- Background: in a robot's elbow, a small servo motor drives a belt. It hangs from this part, which also sets the belt's tension. Datum: motor axis, x toward the driven shaft, 92.5 mm away.
- Motor: 60 mm square flange, 50 mm spigot 2.5 mm high, four M5 screws on a 70 mm circle at 45°, put in from the motor's side through its 6 mm flange.
- Support: four spacers with M4 threads, at x −14 and 20, y ±40, all ending in one plane.
- Adjustment: 2 mm each way along x.
- Load: 1.27 N m; a belt pull of about 66 N plus its tension; 1.6 kg of motor.
- Room: a cover wall 35 mm from the datum on the −x side.
- Dry, closed room. 2,000 a year.

Everything lies in one plane, so a flat plate does the job: mild steel, cut by laser, then tapped, tumbled and zinc plated.

The motor's screws come from its own side and must find their threads here. Six millimetres of steel gives an M5 thread 1.2 diameters, without nuts that someone would have to hold inside the elbow.

A 50.3 mm hole takes the motor's spigot. The four holes for the spacers are slots 4.5 mm wide, lengthened by 2 mm each way along x. The fitter slides the motor away from the driven shaft until the belt is taut, then tightens four M4 screws.

The plate is 64 by 96 mm. Slid fully outward, its edge is 34 mm from the datum, just inside the cover.

The model, in CadQuery:

```python
"""Motor 4 plate."""

import cadquery as cq

CLEAR = {4: 4.5}  # ISO 273
MOTOR4_SCREWS = [(x, y) for x in (-14, 20) for y in (-40, 40)]
MOTOR4_THICK = 6

result = (
    cq.Workplane("XY")
    .rect(64, 96)
    .extrude(MOTOR4_THICK)
    .edges("|Z")
    .fillet(7)
)

result = result.cut(cq.Workplane("XY").circle(50.3 / 2).extrude(MOTOR4_THICK))

# slots
travel = 2
result = result.cut(
    cq.Workplane("XY")
    .pushPoints(MOTOR4_SCREWS)
    .slot2D(2 * travel + CLEAR[4], CLEAR[4])
    .extrude(MOTOR4_THICK)
)

# motor screws
result = result.cut(
    cq.Workplane("XY")
    .polarArray(70 / 2, 45, 360, 4)
    .circle(5 / 2)
    .extrude(MOTOR4_THICK)
)
```
